The motor of a robot's elbow needs a rear end that holds its shaft bearing and its brake. Take the motor housing's end face as z = 0: bore Ø70, outside Ø81.4, six M3 threads on Ø76 at 30°, 110°, 150°, 230°, 270° and 350°. The windings end at -2. The bearing, 25 × 32 × 4, lies from -0.5 to 3.5 and must hold 290 N of thrust both ways. The brake, Ø64 with a Ø29.5 bore, stands on z = 3.5 with three M3 screws on Ø56 from 0°, and gives 2 N·m. A bridge with a Ø64.8 bore stands round it on z = 2.5 and must be centred. Three motor leads rise at 180°. A ledge with a Ø82 bore slides over everything. We build 1,500 a year.

Bearing, housing and bridge must share one axis, so this is a turned piece, in 6061. It is 5 mm thick in all.

A Ø69.96 spigot, 1.5 mm long, enters the housing and stops 0.5 mm short of the windings. The bearing's seat is open towards the brake and ends level with the brake's face, so the brake itself shuts the bearing in. On the motor side a 1 mm lip with a Ø29 eye takes the thrust: 290 / (π × 32 × 1) = 2.9 MPa in shear.

The outer flange is 2.5 mm thick and Ø81.4, and so passes the ledge. A Ø64.76 step, 1 mm high, centres the bridge. The brake's M3 threads use the full 5 mm.

At 180° a notch 10 mm wide is open to the outside, so the leads lie within the Ø82 that the ledge sweeps. It ends 0.2 mm outside the step, which stays whole.

CAD program (build123d, mm):

```python
"""Elbow rear plate. z = 0 is the joint's output face, so the motor housing's end face lies at z = 103.5.
The carrier is the bridge that stands round the brake; "bridge" in the table is the motor's power transistors."""

from dataclasses import dataclass
from math import cos, hypot, radians, sin
from build123d import *

SLIP = 0.04
PITCH = {2: 0.4, 2.5: 0.45, 3: 0.5, 4: 0.7, 5: 0.8, 6: 1, 8: 1.25, 12: 1, 20: 1.5}  # ISO 261; M12 and M20 fine
CLEAR = {2: 2.4, 2.5: 2.9, 3: 3.4, 4: 4.5, 5: 5.5, 6: 6.6, 8: 9}  # ISO 273
JOINT_SIZES = dict(
    name=("Large", "Elbow", "Wrist"),
    shell=(150, 112, 88),
    to_port=(103, 86, 57),  # output face to the port's axis
    to_cap=(84, 64, 58),  # port's axis to the top of the cap
    port=(87, 66, 57),  # joint axis to the port's face
    port_root=(143, 106, 84),  # the port's diameter at the joint axis
    blend=(9, 7, 11),
    cap=(130, 95, 76),
    rim_circle=(141, 105, 82),
    rim_screw=((3, 8), (2.5, 6), (2, 6)),  # screws and dowels: size, length
    rim_edge=(1.2, 0.8, 0.7),
    cap_play=(1.1, 0.9, 0.5),
    # Inside of the housing
    wall=(5.5, 4.5, 3.5),
    bore=(142, 106, 83.5),
    mouth=(132, 98, 76),
    mouth_ring=(11, 9, 6),
    port_ring=(12, 10, 8),
    ledge=(8, 6, 5),
    ledge_circle=(121, 90, 70),
    ledge_screw=((6, 20), (4, 14), (3, 12)),
    count=(12, 12, 8),  # screws in the ledge, and in the output flange
    # Output flange and cable tube
    flange=(10, 6, 5),
    pilot=((110, 3), (84, 2.5), (68, 2)),  # diameter, depth
    pilot_play=(0.12, 0.1, 0.06),
    output_circle=(126, 95, 76),
    output_screw=((6, 20), (4, 14), (3, 12)),
    dowel=((5, 16), (4, 12), (3, 10)),
    gap_seal=((140, 145, 4), (104, 108, 3), (82, 85, 2.5)),  # track, outside, width
    cord=(2, 1.5, 1.5),  # of the O-ring under the cap
    tube=((20, 24), (16, 19), (12, 14)),  # bore, outside
    tube_seal=((26.5, 2), (21.5, 2), (16, 1.5)),  # outside, width
    # Crossed roller bearing
    cross=((26, 138, 22.5), (20, 85, 18.5), (16, 70, 16.5)),  # bore, outside, width
    rollers=(98, 61, 49),  # their pitch circle; the bearings bear tilting moments of 590, 156 and 91 N m
    nose=(80, 60, 48),
    hub_circle=(62, 46, 36),
    hub_screw=((8, 25), (6, 16), (5, 12)),
    # Strain wave gear
    gear=("size 32", "size 25", "size 20 short cup"),
    ratio=(120, 100, 100),
    cup=((82, 42), (62, 34), (50, 14)),  # this and the next pairs: diameter, length
    spline=((110, 14), (85, 10), (70, 6)),
    spigot=(90, 67, 55),
    case=((86, 112), (67, 85), (55, 70)),  # bore at the bearing, outside
    boss=((54, 4), (42, 3), (33, 2.5)),
    clamp_ring=(2, 1.5, 1.5),
    cup_circle=(40, 30, 24),
    cup_screw=((8, 16), (6, 12), (4, 10)),
    stack_circle=(100, 75, 62),
    stack_screw=((5, 45), (4, 50), (3, 30)),
    wave=((14, 3.2), (11, 3.2), (5, 1.7)),  # width, web
    wave_circle=(33, 28, 20.5),
    wave_screw=((3, 10), (3, 10), (2.5, 6)),
    # Motor, brake, encoders and board
    body=(110, 82, 63),
    lugs=((134, 1.5), (103, 1), (80, 11)),  # over the lugs, half the arc between them
    stator=((56, 94, 30, 5), (42, 70, 23, 4), (30, 50, 14, 3)),  # bore, outside, stack, end turns
    shaft=((44, 38, 34.8, 31, 30), (38, 30, 24.8, 23, 22),
           (27, 22, 19.8, 18, 17)),  # collar, rotor seat, brake seat, its flats, encoder seat
    front=(("6808", 40, 52, 7), ("6707", 35, 44, 5), ("6705", 25, 32, 4)),
    rear=(("6707", 35, 44, 5), ("6705", 25, 32, 4), ("6704", 20, 27, 4)),
    steady=(("6705", 25, 32, 4), ("6704", 20, 27, 4), ("6702", 15, 21, 4)),  # carries the cable tube beside its encoder ring
    retainer=((33.9, 40, 0.8), (24.2, 28.5, 0.5), (19.3, 23.2, 0.5)),  # groove, outside, thickness
    wave_washer=((46, 0.4, 5), (39, 0.3, 5), (28, 0.25, 4)),  # bore, thickness, waves: preloads of 80, 45 and 23 N
    lip_seal=((52, 5), (42, 4), (32, 4)),
    plate=(8, 5, 5.5),
    post_circle=(102, 76, 56.5),
    plate_screw=((3, 14), (3, 10), (3, 10)),
    carrier_screw=((3, 40), (3, 30), (3, 30)),
    brake=((84, 16), (64, 12), (50, 11)),
    brake_circle=(74, 56, 44),
    brake_screw=((4, 20), (3, 16), (2.5, 16)),
    rings=((56, 40), (46, 34), (38, 28)),  # encoder rings of motor and output
    shim=(42, 30, 24),  # DIN 988: outside
    board=((124, 22), (94, 18), (74, 15)),  # outside, cable hole
    power_plug=(("XT60", 14, 11), ("XT30", 10, 9), ("XT30", 10, 6)),  # kind, length, bend behind it
    motor_plug=("MR60", "MR30", "MR30"),
    motor_wire=("AWG14", "AWG16", "AWG22"),
    bridge=((-24.5, 26), (-19.5, 15), (-15, 13)),  # middle of the six power transistors
    gap_pad=((12, 36), (8, 36), (6, 24)),
    encoder_row=(-2, -8, -2),  # y of the encoders' socket
    lead_lengths=((75, 60, 45), (55, 50, 40), (50, 50, 34)),  # motor, brake, encoders
    side_tails=((35, 54), (29, 45), (26, 44)),  # from the tie to the power plug and to the bus plug
    centre_tails=((33, 30), (29, 29), (22, 26)),
    # Ratings, with gears that pass 75% of the motor's torque, less the drag of seals and bearings
    motor=((3.7, 17.5), (1.85, 11), (0.5, 3)),  # N m, A; at full speed each winding induces 44 V or less
    trunk_amps=(10.5, 5, 4),  # lasting current that passes on to the next joint
    trunk_fuse=(None, 6.3, 5),  # A, slow; after a Large joint the wire still bears the breaker's current
    holds=(4.5, 2, 0.5),  # N m of the brake
    # The lasting torque is the lesser of what the motor gives (315, 132 and 34 N m) and the gear bears as a mean (281, 140 and 34).
    torque=((281, 459), (132, 200), (34, 57)),  # N m at the joint, lasting and peak
    speed=(120, 180, 180),  # degrees a second
)
RIM = 4
NOSE, SPIGOT, WAVE_PILOT, RUNNING = 1, 1.5, 0.8, 0.5  # pilot depths, and the gap to what turns
HUB_SEAL_LAND = 2
SHOULDER = 0.8
WAVE_WASHER_FITTED = 1
PCB = 1.6
SPACER = 3
RING_HEIGHT = 5
AIR_GAP = 0.5
READ_HEAD = 0.7
SHIM = 0.5  # under the motor's ring; chosen for each drive from 0 to 1 in steps of 0.1, to give the air gap
DECK = 3
CARRIER_PILOT = 1
MOTOR_LEAD = 180
TIE_ANGLE = 30
CARRIER_ANGLE = 110
TUBE_BOSS, LEAD_NOTCH = 5, (10, 7)  # wall and height; wide and deep


class JointSize:
    """One column of JOINT_SIZES, and the heights that follow from stacking its parts."""

    def __init__(self, column):
        vars(self).update({key: sizes[column] for key, sizes in JOINT_SIZES.items()})
        self.end_z = self.to_port + self.to_cap - RIM
        self.cross_z = self.flange - NOSE
        self.gear_z = self.cross_z + self.cross[2]
        self.motor_z = self.gear_z + self.cup[1]
        self.spline_z = self.motor_z - self.spline[1]
        self.shaft_z = self.motor_z - RUNNING - WAVE_PILOT
        self.seal_z = self.motor_z + SPIGOT + 0.2
        self.front_z = self.seal_z + self.lip_seal[1] + SHOULDER + WAVE_WASHER_FITTED
        self.floor_z = self.front_z + self.front[3]
        self.stack_z = self.floor_z + RUNNING + self.stator[3]
        self.rear_z = self.stack_z + self.stator[2] + self.stator[3] + RUNNING
        self.plate_z = self.rear_z + SPIGOT
        self.brake_z = self.rear_z + self.plate
        self.locating_z = self.brake_z - self.rear[3]
        self.post_z = self.brake_z - CARRIER_PILOT
        self.flats_z = self.brake_z + 1.5
        self.shim_z = self.brake_z + self.brake[1] + RUNNING
        self.ring_z = self.shim_z + SHIM
        self.reader_z = self.ring_z + RING_HEIGHT + AIR_GAP + READ_HEAD
        self.deck_z = self.reader_z + PCB + DECK
        self.steady_z = self.deck_z - SHOULDER - self.steady[3]
        self.board_z = self.deck_z + SPACER
        self.tube_z = -self.pilot[1] - TUBE_BOSS
        self.shaft_bore = self.tube[1] + 1
        self.hub_seal = self.cross[0] + 2 * HUB_SEAL_LAND
        self.flanged = self.cross[1] > self.case[1]  # a bearing larger than the gear has its own circle of screws
        self.carrier_bore = self.brake[0] + 0.8
        self.slim = self.body - 0.6  # what passes through the housing's ledge


LARGE, ELBOW, WRIST = SIZES = [JointSize(column) for column in range(3)]
DOWN = (Align.CENTER, Align.CENTER, Align.MAX)


def polar(radius, angle):
    return radius * cos(radians(angle)), radius * sin(radians(angle))


def circle(diameter, count, first=None):
    """Places evenly spaced on a circle, half a step from +x unless the first angle is given."""
    return [polar(diameter / 2, (180 / count if first is None else first) + k * 360 / count) for k in range(count)]


def half_section(*corners):
    """Points (radius, z) of a turned piece from corners (diameter, z) or (diameter, z, chamfer)."""
    points = []
    for k, (d, z, *edge) in enumerate(corners):
        if not edge:
            points.append((d / 2, z))
            continue
        for other in (corners[k - 1], corners[(k + 1) % len(corners)]):
            share = edge[0] / hypot((other[0] - d) / 2, other[1] - z)
            points.append((d / 2 + share * (other[0] - d) / 2, z + share * (other[1] - z)))
    return points


def turn(points, mode=Mode.ADD, about=Plane.XY):
    """Revolves a half section about a plane's z axis, in the part that is being built."""
    with BuildSketch(Plane(about.origin, -about.x_dir, about.y_dir)) as half:
        Polygon(*points, align=None)
    revolve(half.sketch, Axis(about.origin, about.z_dir), mode=mode)


def above(z):
    return Plane.XY.offset(z)


@dataclass
class Holes:
    """Like holes that go into a face. A tapped hole has its thread's diameter and depth."""

    name: str
    face: Plane
    at: list
    d: float
    depth: float
    kind: str = "plain"  # or tapped, reamed, flat
    through: bool = True
    head: tuple = None  # counterbore: diameter, depth

    @property
    def drilled(self):
        """Diameter and depth of the drilled hole."""
        if self.kind == "tapped":
            return round((self.d - PITCH[self.d]) * 20) / 20, self.depth + 3 * PITCH[self.d] * (not self.through)
        if self.kind == "reamed":
            return self.d - 0.2, self.depth + (not self.through)
        return self.d, self.depth

    def seats(self, lift=0):
        """Where the heads of the screws bear."""
        return [Location(self.face) * Pos(x, y, lift - (self.head[1] if self.head else 0)) for x, y in self.at]

    def threads(self):
        return [{"male": False, "d": self.d, "pitch": PITCH[self.d], "from": list(seat.position),
                 "to": list((seat * Pos(0, 0, -self.depth)).position)} for seat in self.seats()]


def drill(*patterns):
    """Cuts patterns of holes in the part that is being built."""
    for holes in patterns:
        with Locations(*[Location(holes.face) * Pos(x, y) for x, y in holes.at]):
            Cylinder(holes.d / 2, holes.depth, align=DOWN, mode=Mode.SUBTRACT)
            if holes.drilled[1] > holes.depth:
                Cylinder(holes.drilled[0] / 2, holes.drilled[1], align=DOWN, mode=Mode.SUBTRACT)
            if holes.head:
                Cylinder(holes.head[0] / 2, holes.head[1], align=DOWN, mode=Mode.SUBTRACT)


def post_places(j):
    """Three screws of the rear plate, and three that hold the carrier as well."""
    return circle(j.post_circle, 3, TIE_ANGLE) + circle(j.post_circle, 3, CARRIER_ANGLE)


def rear_plate_section(j):
    """The rear bearing locates the shaft both ways, against the wave generator's thrust of up to 290 N: its outer ring
    lies between this plate's lip and the brake, its inner ring between the shaft's shoulder and a retaining ring."""
    seat, pilot, spigot = j.rear[2], j.stator[1] - SLIP, j.carrier_bore - SLIP
    return half_section((seat - 3, j.rear_z), (pilot, j.rear_z, 0.3), (pilot, j.plate_z), (j.slim, j.plate_z),
                        (j.slim, j.post_z, 0.3), (spigot, j.post_z), (spigot, j.brake_z, 0.3), (seat, j.brake_z, 0.3),
                        (seat, j.locating_z), (seat - 3, j.locating_z))


def rear_plate_holes(j):
    return [
        Holes("plate and carrier screws", above(j.post_z), post_places(j), CLEAR[3], j.post_z - j.plate_z),
        Holes("brake screws", above(j.brake_z), circle(j.brake_circle, 3, 0), j.brake_screw[0], j.plate, "tapped"),
    ]


def lead_notch_root(j):
    return j.carrier_bore / 2 + 0.2


j = ELBOW

with BuildPart() as piece:
    turn(rear_plate_section(j))
    with BuildSketch(above(j.rear_z)):
        with PolarLocations(j.body, 1, MOTOR_LEAD):
            SlotOverall(2 * (j.body - lead_notch_root(j)), LEAD_NOTCH[0])
    extrude(amount=j.plate, mode=Mode.SUBTRACT)
    drill(*rear_plate_holes(j))

result = piece.part
```
